- Carries the drive motor of one rubber track on a small tracked rig. Datum: the motor's axis, at the plane of its mounting face; x forward, z up.
- Motor: body 120 mm diameter passes through; six M10 on a 160 mm circle, the first on the x axis.
- Track frame: a flat steel wall in the datum plane, starting at x = 205, from z = −66 to +90.
- Cross tube of the chassis: 80 mm square steel, rear wall at x = 285, z = −8 to +72.
- The plate lies inboard of the datum plane. The track's edge overlaps it, so stay within 140 mm of the axis, and within z = ±140 ahead of it.
- Loads: 6.5 kN vertically in the track's middle plane, 80 mm outboard, plus 600 Nm of motor torque. In the same plane the track's tension pulls the sprocket forward with 5.4 kN, and with 8 kN when the idler recoils fully. Driving forward, the 600 Nm add 4 kN to this pull, at the sprocket's pitch radius of 149 mm.
- Mud and stones. 80 a year.

The motor hangs 205 mm behind the frame, so this is a cantilever that also twists. I cut it by laser from 15 mm S355 and weld it to the frame's wall and the cross tube.

The arm is 116 mm high, which leaves room on the wall for a fillet weld above and below. Where it leaves the frame it bends with 6.5 kN × 0.205 m + 0.6 kNm = 1.9 kNm, or 57 MPa. The load stands 87.5 mm off the plate's middle, which twists it with 570 Nm, or about 70 MPa of shear. Both are moderate for S355. The track's pull weighs more: at full recoil and full torque, 8 + 4 = 12 kN on the same 87.5 mm bends the plate across its 15 mm with 1050 Nm, or 241 MPa. With the 57 MPa and 7 MPa of compression, the arm's edge sees about 305 MPa at worst. S355 yields at 355, so the margin is only 1.16.

Round the motor the plate is 210 mm high, 25 beyond the bolt circle. Square rear corners would reach 148 mm from the axis and touch the track, so they are rounded at 100. The bore is 120.5 and the bolt holes are 11.

The part in CadQuery (millimetres):

```python
"""Motor plate, drawn flat from the motor's axis: x points forward, y up, and z is its thickness."""

import cadquery as cq

CLEAR = {3: 3.4, 4: 4.5, 5: 5.5, 6: 6.6, 8: 9, 10: 11, 12: 13.5, 16: 17.5, 20: 22}
SPROCKET_X = -525
MOTOR_PLATE_T, TRAVEL_MOTOR_D, TRAVEL_PCD = 15, 120, 160
CROSS_TUBE = 80
CROSS_X = (-200, 180)

reach, half = CROSS_X[0] - CROSS_TUBE / 2 - SPROCKET_X, 105

plate = (
    cq.Workplane("XY")
    .polyline([
        (-half, -half), (70, -half), (reach - 100, -54), (reach, -54),
        (reach, 62), (reach - 100, 62), (70, half), (-half, half),
    ])
    .close()
    .extrude(MOTOR_PLATE_T)
)
plate = plate.edges("|Z").edges("<Y or >Y").edges(">X").fillet(40)
plate = plate.edges("|Z").edges("<X").fillet(100)
plate = (
    plate.faces(">Z").workplane(origin=(0, 0, 0))
    .hole(TRAVEL_MOTOR_D + 0.5)
    .polarArray(TRAVEL_PCD / 2, 0, 360, 6)
    .hole(CLEAR[10])
)

result = plate
```
